A push button on top of a robot's base releases all its brakes, and the arm then sinks. Design the guard that prevents an accidental press by an elbow, a knee or a boot, while a fingertip still reaches the button.

The button stands on a flat iron face. Its nut is 17 mm across flats, its collar is 19 mm across and ends 13 mm above the face, and its 12 mm cap ends at 15 mm. Two M4 threads in the face lie diagonally, at (13, 13) and (−13, −13) mm from the button's centre. The face is flat for 23 mm each way from that centre. Expect welding dust indoors and an occasional knock. Yearly need: 1,500.

An accidental press comes from something broad, so the guard only has to stand higher than the cap and leave a small opening. It is 18 mm high, 3 mm above the cap, with an opening of about 20.4 mm at the top for a fingertip.

The shape is a 44 mm square hood, which stays on the flat face. It is moulded in ABS: 1,500 a year carries a simple two-part mould, and all walls draw in one direction. Walls are 2.5 mm with 3° of draft, and the upper edges are rounded so that sleeves do not catch.

A hollow hood would bend under its screws. Two posts, 8.5 mm across at the roof, therefore run down to the iron and take the clamping force. Their holes taper from 5 to about 4.4 mm, which still passes an M4 screw. The posts stand well outside the button's nut.

The model, in build123d:

```python
"""Button guard."""

from build123d import *

CUT = Mode.SUBTRACT
GUARD = (44, 18, 21, 2.5)  # square, high, bore, wall
GUARD_SCREWS = [(13, 13), (-13, -13)]


def plane_at(axis, level):
    """The plane across an axis. Places on it are (y, z), (x, z) or (x, y)."""
    return {"X": Plane.YZ.offset(level), "Y": Plane.XZ.offset(-level), "Z": Plane.XY.offset(level)}[axis]


def unit(side):
    return Vector(*[(axis == side[1]) * (1 if side[0] == "+" else -1) for axis in "XYZ"])


def disc(d, centre=(0, 0)):
    return Face(Wire.make_circle(d / 2, Plane((*centre, 0))))


def outline(*corners):
    """A polygon; a third number rounds that corner."""
    face = Face(Wire.make_polygon([corner[:2] for corner in corners]))
    for corner in corners:
        if len(corner) > 2:
            face = face.fillet_2d(corner[2], [face.vertices().sort_by_distance((*corner[:2], 0))[0]])
    return face


def oblong(wide, high, corner=0, centre=(0, 0)):
    return outline(*[(centre[0] + u * wide / 2, centre[1] + v * high / 2, corner)[:3 if corner else 2] for u, v in ((1, 1), (-1, 1), (-1, -1), (1, -1))])


def pad(sketch, axis, start, end, draft=0, edge=0):
    """A sketch extruded along an axis from start to end, with draft, and rounded at the end."""
    way = unit(("+" if end > start else "-") + axis)
    face = plane_at(axis, start) * sketch
    with BuildPart() as feature:
        extrude(face if face.normal_at().dot(way) > 0 else -face, abs(end - start), taper=draft)
        if edge:
            fillet(feature.faces().sort_by(Axis((0, 0, 0), way))[-1].edges(), edge)
    return feature.part


def guard_shell():
    return pad(oblong(GUARD[0], GUARD[0], 6), "Z", 0, GUARD[1], draft=3, edge=3)


side, high, bore, wall = GUARD
with BuildPart() as guard:
    add(guard_shell())
    add(pad(oblong(side - 2 * wall, side - 2 * wall, 3.5), "Z", 0, high - wall, draft=3, edge=1), mode=CUT)
    add([pad(disc(8.5, place), "Z", high - wall, 0, draft=1) for place in GUARD_SCREWS])
    add([pad(disc(d, place), "Z", 0, high, draft=1) for d, place in [(bore, (0, 0))] + [(5, at) for at in GUARD_SCREWS]], mode=CUT)

result = guard.part
```
